Design the shell that holds the motor of a heating circulator to its casing. Measure from the casing joint, along the level shaft.

- Casing: 98 mm bore, 2.6 mm deep; four M6 threads on a 79 mm square.
- Support ring: 95.7 mm rim from −2 to +1 mm, then a 92.06 mm pilot. It pushes back with 6,500 N.
- Stator: steel, 92.1 mm, from 24.5 to 64.5 mm, with rim notches 3.1 mm wide and 2 mm deep. Torque 0.4 N m.
- Can's tail: 19.92 mm nose with an O-ring at 92 mm; its 24 mm body ends at 86.4 mm.
- Terminal box, seen from the tail: underside 52 mm above the shaft. M4 screws at 47 and 84.5 mm (23.5 mm left) and 57 mm (23.5 mm right); earth screw at 84.5 mm (right), seated 56 mm above the shaft through a 10.4 mm hole in the box's floor; leads at 84.5 mm, central, in a 9.2 × 15.2 mm sleeve that reaches down to 49 mm, with a 17 × 23 mm gasket round it pressed to 1.6 mm. Two skirts under the box, 33.5 mm to either side, reach down to 47 mm.

The box may face up or to either side. Water at 2 to 110 °C makes the motor sweat or run hot. Limits: 0.9 kg, 114 mm long. Yearly need: 100,000.

Die-cast A380 meets the mass limit: about 160 cm³ weighs 0.43 kg, where iron would weigh 1.15 kg. The casting drafts along the shaft, and its seats are then turned.

The support ring bears on a ledge at +1 mm. About 500 mm² of contact carries 6,500 N, or 13 N/mm².

The stator is shrunk 0.1 mm tight into a 92 mm bore, against a shoulder at 64.5 mm. Heating by 90 K costs 92 × 90 × 11 × 10⁻⁶ = 0.09 mm of that grip. A 3 mm hole therefore takes a pin that stands in a stator notch. Torque loads it with only 0.4 / 0.045 = 9 N.

The square of screws lets the motor turn in quarter steps, so the box can stay off the bottom. Gutters on the other three sides lead condensate under the stator to drains at the mouth.

A 20 mm tail bore centres the nose and seals on its O-ring. Two rails and four bosses carry the box and earth screw.

The model, in CadQuery:

```python
"""Motor housing."""

from math import radians, tan
import cadquery as cq

SEAM = 26
LUG_HALF = 45.5
BOLT_PITCH = 79
SPIGOT_D = 98
SPIGOT_L = 2
SPIGOT_LEAD = 0.4
MOTOR_L, MOTOR_R, MOTOR_DRAFT, END_WALL, LUG_T = 96, 50.5, 0.7, 3, 10.5
LUG_POCKET = (41.5, 31.5)
RAIL_IN, RAIL_OUT, RAIL_TOP, RAIL_L = 31, 36, 47, 93
NOTCH_X, NOTCH_W, NOTCH_DEPTH = 12, 7, 3  # in each rail, from the middle of the box
DRAIN_W, DRAIN_DEPTH, GUTTER_R = 4, 6, 46.8  # a gutter and a drain on each side that may come to lie lowest
TAIL_D = 20
TAIL_L = 9
RIM_D, RIM_T = 96, 3  # seat of the ring that backs the can's flange
PIN_D = 3
STATOR_D = 92
STACK_X = 50.5
STACK_L = 40
PLAY = 0.04
BOX_X = 85
BOX_Z = 52
WINDOW_X = 25.5
WINDOW = (10, 16)
GASKET_T = 1.6
GASKET_WEB = 3.5
BOSS_Y, BOSS_D, EARTH_RISE, THREAD_DEPTH = 23.5, 9, 4, 9.1
BOX_SCREWS, EARTH = [(-12, -BOSS_Y), (WINDOW_X, -BOSS_Y), (-2, BOSS_Y)], (WINDOW_X, BOSS_Y)
PIN_X = STACK_X + PIN_D


def outline(points):
    """A polygon; a third number rounds that corner."""
    corners = [p[:2] for p in points]
    sketch = cq.Sketch().polygon(corners + corners[:1])
    for x, y, radius in (p for p in points if len(p) == 3):
        sketch = sketch.vertices(cq.selectors.NearestToPointSelector((x, y, 0))).fillet(radius).reset()
    return sketch


def turned(points):
    """An outline of (r, z), revolved about z and laid along x."""
    part = cq.Workplane("XZ").placeSketch(outline(points)).revolve(360, (0, 0, 0), (0, 1, 0))
    return part.rotate((0, 0, 0), (0, 1, 0), 90)


def drafted(workplane, width, height, length, draft, radius=0):
    """A block on a workplane that widens by the draft angle along its length."""
    sections = []
    for z in (0, length):
        growth = abs(z) * tan(radians(draft))
        section = cq.Sketch().rect(width + 2 * growth, height + 2 * growth)
        if radius:
            section = section.vertices().fillet(radius + growth).reset()
        sections.append(section.moved(cq.Location((0, 0, z))))
    return workplane.placeSketch(*sections).loft(ruled=True)


BOSSES = [(BOX_X - SEAM + x, y, BOX_Z) for x, y in BOX_SCREWS] + [(BOX_X - SEAM + EARTH[0], EARTH[1], BOX_Z + EARTH_RISE)]
SEAT_END = STACK_X + STACK_L - SEAM


def housing_room():
    """The room inside the motor housing as cast."""
    end, boss = MOTOR_L - END_WALL, MOTOR_L - TAIL_L
    return turned([(0, -5), (45.8, -5), (44.6, end, 3), (TAIL_D / 2 + 4, end, 1.5), (TAIL_D / 2 + 3.5, boss), (TAIL_D / 2 + 0.8, boss), (TAIL_D / 2 - 0.4, boss + 2.5), (TAIL_D / 2 - 0.8, end), (0, end)])


def housing_pins():
    """The four screw holes, the pockets that core out their lugs, and the gutters that lead condensate under the stator to the drains, as cast."""
    pins = cq.Workplane("YZ")
    for side_y in (1, -1):
        for side_z in (1, -1):
            pins = pins.union(cq.Solid.makeCone(3.7, 3.3, LUG_T, (0, side_y * BOLT_PITCH / 2, side_z * BOLT_PITCH / 2), (1, 0, 0)))
            for y, z in (LUG_POCKET, LUG_POCKET[::-1]):
                pins = pins.union(cq.Solid.makeCone(1.6, 1.3, LUG_T - 3, (0, side_y * y, side_z * z), (1, 0, 0)))
    for x, radius, draft in ((MOTOR_L - END_WALL - 4, GUTTER_R, 0.7), (DRAIN_DEPTH, MOTOR_R + 2, 5)):
        channel = drafted(cq.Workplane("YZ", origin=(x, radius - 4.5, 0)), 9, DRAIN_W, -x - 3, draft)
        for angle in (180, 270, 0):
            pins = pins.union(channel.rotate((0, 0, 0), (1, 0, 0), angle))
    return pins


def rail_section(side, draft):
    web, lip = RAIL_OUT - 2.4 - draft, RAIL_TOP - 2.6 + draft
    return [(side * y, z) for y, z in ((RAIL_IN - 0.6, 34), (web, 34), (web, lip - 1.5), (RAIL_OUT - draft, lip), (RAIL_OUT - draft, RAIL_TOP), (RAIL_IN, RAIL_TOP))]


def housing_casting():
    spigot, mouth = SPIGOT_D / 2 - PLAY, -SPIGOT_L
    housing = turned([(0, mouth), (spigot - SPIGOT_LEAD, mouth), (spigot, mouth + SPIGOT_LEAD), (spigot, 0), (MOTOR_R, 0), (MOTOR_R - MOTOR_L * tan(radians(MOTOR_DRAFT)), MOTOR_L, 2.5), (0, MOTOR_L)])
    housing = housing.union(drafted(cq.Workplane("YZ"), 2 * LUG_HALF, 2 * LUG_HALF, LUG_T, -1.5, 4))
    for side in (1, -1):  # rails that carry the terminal box
        rail = (
            cq.Workplane("YZ")
            .polyline(rail_section(side, 0)).close()
            .workplane(offset=RAIL_L)
            .polyline(rail_section(side, 0.9)).close()
            .loft(ruled=True)
        )
        gusset = cq.Solid.makeCone(3, 1.5, 10, (LUG_T + 3, side * (RAIL_IN - 0.5), RAIL_TOP - 0.5 - 10))
        housing = housing.union(rail).union(gusset)

    # collar round the lead window
    collar = cq.Workplane("XY", origin=(BOX_X - SEAM + WINDOW_X, 0, BOX_Z - GASKET_T))
    housing = housing.union(drafted(collar, WINDOW[0] + 2 * GASKET_WEB, WINDOW[1] + 2 * GASKET_WEB, -6, 3, 5))
    for x, y, z in BOSSES:  # the earth boss is faced and stays bare
        housing = housing.union(cq.Solid.makeCone(BOSS_D / 2 + 0.8, BOSS_D / 2, 16, (x, y, z - 16)))

    window = cq.Workplane("XY", origin=(BOX_X - SEAM + WINDOW_X, 0, BOX_Z - 10))
    return (
        housing
        .cut(housing_room())
        .cut(drafted(window, WINDOW[0] - 0.6, WINDOW[1] - 0.6, 10, 2, 2))
        .cut(housing_pins())
    )


housing = (
    housing_casting()
    .cut(cq.Workplane("YZ").circle(STATOR_D / 2).extrude(SEAT_END))
    .cut(cq.Workplane("YZ").circle(TAIL_D / 2).extrude(MOTOR_L))
    .cut(cq.Workplane("YZ", origin=(-SPIGOT_L, 0, 0)).circle(RIM_D / 2).extrude(RIM_T))
    .cut(cq.Workplane("XY", origin=(PIN_X - SEAM, 0, BOX_Z)).circle(PIN_D / 2).extrude(-10))
)
for y in (RAIL_OUT - 2, 2 - RAIL_OUT):
    housing = housing.cut(cq.Workplane("XY", origin=(BOX_X - SEAM + NOTCH_X, y, RAIL_TOP)).box(NOTCH_W, 8, 2 * NOTCH_DEPTH))
for boss in BOSSES:
    housing = housing.cut(cq.Workplane("XY", origin=boss).circle(2).extrude(-THREAD_DEPTH))  # M4
    housing = housing.cut(cq.Workplane("XY", origin=boss).circle(1.65).extrude(-THREAD_DEPTH - 1.1))

result = housing
```
